- Covers the opening in a robot's wrist through which its main screws are driven.
- Datum: the wrist's outer face, with which the lid lies flush. The opening is Ø51, with a recess round it of Ø55, 1.8 mm deep.
- The only threads are three M2, through a 4 mm thick deck whose top is 20 mm below the datum, on a 42 mm circle at 30°, 150° and 270°.
- On the same deck six M3 cap heads stand on a 44 mm circle, from 0° on, 60° apart. A wire harness loops through the room between.
- Load: handling only. White, wiped daily, opened for service.
- 1,500 a year.

The ledge round the opening is only 2 mm wide, too narrow for a screw. The lid therefore reaches down to the deck with three posts, moulded in one with it from white ABS.

Each post is a hollow tube. The screw drops in from outside and clamps a 1.8 mm floor at the post's foot, so an M2 × 5 is long enough and still has 3.2 mm of thread. The bore is 4.4 mm at its narrowest, for a 3.8 mm head. The post's wall is 1.2 mm, thinner than the 1.8 mm lid, which limits sink marks. Inside and outside taper by about 1.3° to leave the mould.

The rim is Ø54.6. On one side it has a flat, 0.6 mm deep, where the gate sits. That leaves 0.8 mm to the recess, so the gate's stub need not be trimmed flush.

The model, in CadQuery:

```python
"""Wrist lid."""

from math import cos, radians, sin
import cadquery as cq

SEAM = {1: -110, 2: 70, 3: 65, 4: -172, 5: -4, 6: -24}
WRIST = dict(back=35, edge=20, dome=2.5, draft=0.8, depth=40, fall=7, foot_edge=9, toe_edge=17, toe=70, toe_r=30)


def polar(radius, angle, z=0):
    return cq.Vector(radius * cos(radians(angle)), radius * sin(radians(angle)), z)


REACH_IN = {1: 0, 2: 0, 3: 0, 4: 0, 5: 19, 6: 0}  # the fifth module's output reaches this far into the wrist
DECK_TOP = 5
LID_D = 55
LID_T = 1.8
LID_PCD = 42
LID_POSTS = (30, 150, 270)
LID_R, LID_GATE_FLAT = LID_D / 2 - 0.2, 0.6  # a flat on its rim gives the gate's vestige room


def turned(profile):
    """A half section of (radius, z) points, revolved about z."""
    return cq.Workplane("XZ").polyline(profile).close().revolve(360, (0, 0, 0), (0, 1, 0))


LID_HEIGHT = WRIST["depth"] - SEAM[5] - REACH_IN[5] - DECK_TOP


def wrist_lid_form():
    """The lid's outer face lies on z = 0; three posts reach down to the wrist's deck."""
    lid = cq.Workplane("XY").circle(LID_R).extrude(-LID_T)
    beyond_flat = cq.Workplane("XY").box(LID_D, 2 * LID_D, LID_D, centered=(False, True, True))
    lid = lid.cut(beyond_flat.translate((LID_R - LID_GATE_FLAT, 0, 0)))
    post = turned([(0, -LID_T), (3.8, -LID_T), (3.4, -LID_HEIGHT), (0, -LID_HEIGHT)])
    for angle in LID_POSTS:
        lid = lid.union(post.translate(polar(LID_PCD / 2, angle)))
    return lid


def wrist_lid_wells():
    well = turned([(0, 0), (2.6, 0), (2.2, LID_T - LID_HEIGHT), (1.2, LID_T - LID_HEIGHT), (1.15, -LID_HEIGHT), (0, -LID_HEIGHT)])
    return [well.translate(polar(LID_PCD / 2, angle)) for angle in LID_POSTS]


lid = wrist_lid_form()
for well in wrist_lid_wells():
    lid = lid.cut(well)

result = lid
```
